The magnet coil of a mower clutch is wound on this part, which then goes into a steel shell and is moulded in. Heights are from the shell's floor, radii from the shaft's axis.
- Slip over a pole ring 57 mm across and 23.1 mm high. A rotor turns at 23.6 mm.
- Take 640 turns of 0.88 mm wire, filling at most 0.72 of the space.
- Stay within 56.8 mm radius, where plastic is also moulded round the winding.
- Hold two upright terminals, 4.8 x 0.76 mm, 39.8 mm out and 9.5 mm apart. They hang through a floor window that starts 37 mm out and is 22.6 mm wide. Wire is wrapped on them from 2.6 mm below the floor's face.
- Lead both wire ends, in 1.4 mm sleeves, down 4 mm beside the terminals' centres.
- The coil settles near 91 °C.
- 60,000 a year.

Copper needs nearly all the room, so the walls are thin. The wire's section is 640 x 0.608 = 389 mm². The winding space, 26.05 mm deep and 20.8 mm high on average, offers 541 mm², which is a fill of 0.72. A barrel 1 mm thicker would push that to 0.75.

It is injection moulded in glass-filled nylon, with slides forming the winding space. Both flanges thin towards the rim, so the slides release. The flanges end at 55.8 mm, which leaves 1 mm for the plastic outside.

The inner wire end must pass under the layers without being squeezed. The lower flange is therefore 1.55 mm thick at the barrel and still 1.41 mm where the window starts, against a 1.4 mm sleeve. Two 1.6 mm slots are open to the rim, so the ends can be laid in sideways.

A block reaches 2.1 mm down into the window and grips the terminals with 0.03 mm of interference on their thickness. It ends 0.5 mm above the wire wraps.

The part in CadQuery (millimetres):

```python
"""Bobbin. Z runs up the shaft's axis, and the shell's floor is at z = 15.7, not at 0."""

import cadquery as cq

GRIP = 0.03
SLIP = 0.1
FLOOR_Z = 15.7
POLE_D = 57
POLE_TOP = 38.8
BOBBIN_WALL, BOBBIN_DRAFT, BOBBIN_CORNER = 0.9, 0.25, 0.6
BOBBIN_FOOT, FOOT_DRAFT = 1.55, 0.5  # the lower flange is deep enough at the barrel for the sleeved start
COIL_R = 55.8
BOBBIN_R, COIL_Z, COIL_TOP = POLE_D / 2 + SLIP, FLOOR_Z + BOBBIN_FOOT, POLE_TOP - BOBBIN_WALL
BARREL_R = BOBBIN_R + BOBBIN_WALL + BOBBIN_DRAFT
WINDOW_X = 37
BLOCK_X, BLOCK_L, BLOCK_W, BLOCK_H = 45, 14, 17, 2.1  # the bobbin's terminal block
END_SLOT = 1.6
BLADE_W = 4.8
BLADE_T = 0.76
BLADE_PITCH = 9.5
TAIL_X = 39.8
END_Y = -BLADE_W / 2 - END_SLOT
COIL_START, COIL_FINISH = (BARREL_R, END_Y + BLADE_PITCH / 2), (COIL_R, END_Y - BLADE_PITCH / 2)
TERMINAL_PLACES = [(0, side * BLADE_PITCH / 2) for side in (1, -1)]


def outline(*corners):
    """A half section through the corners (r, z), in the XZ plane."""
    return cq.Workplane("XZ").polyline(corners).close()


def make_coil():
    return (
        outline((COIL_R, COIL_Z - FOOT_DRAFT), (COIL_R, COIL_TOP), (BARREL_R, COIL_TOP - BOBBIN_DRAFT), (BARREL_R, COIL_Z))
        .revolve(360, (0, 0, 0), (0, 1, 0))
        .edges("%CIRCLE")
        .edges(cq.selectors.RadiusNthSelector(0))
        .fillet(BOBBIN_CORNER)
    )


bobbin = (
    outline((BOBBIN_R + BOBBIN_DRAFT, FLOOR_Z), (COIL_R, FLOOR_Z), (COIL_R, POLE_TOP), (BOBBIN_R, POLE_TOP))
    .revolve(360, (0, 0, 0), (0, 1, 0))
    .edges("%CIRCLE")
    .filter(lambda e: e.radius() < BARREL_R)
    .fillet(BOBBIN_CORNER + BOBBIN_WALL)
    .cut(make_coil())
)

block = (
    cq.Workplane("XY", origin=(BLOCK_X, 0, FLOOR_Z))
    .workplane(invert=True)
    .placeSketch(cq.Sketch().rect(BLOCK_L, BLOCK_W).vertices().fillet(1))
    .extrude(BLOCK_H, taper=1)
)
bobbin = bobbin.union(block)

for x, y in ((BARREL_R + BOBBIN_CORNER, COIL_START[1]), (WINDOW_X, COIL_FINISH[1])):
    slot = cq.Workplane("XY", origin=(x, y, FLOOR_Z - BLOCK_H)).box(
        COIL_R, END_SLOT, BOBBIN_FOOT + BLOCK_H, centered=(False, True, False)
    )
    bobbin = bobbin.cut(slot)  # each end is laid in from the rim

tails = (
    cq.Workplane("XY", origin=(TAIL_X, 0, FLOOR_Z - BLOCK_H))
    .pushPoints(TERMINAL_PLACES)
    .rect(BLADE_T - GRIP, BLADE_W - 2 * GRIP)
    .extrude(BLOCK_H)
)
bobbin = bobbin.cut(tails)  # grips the terminal's tail

result = bobbin
```
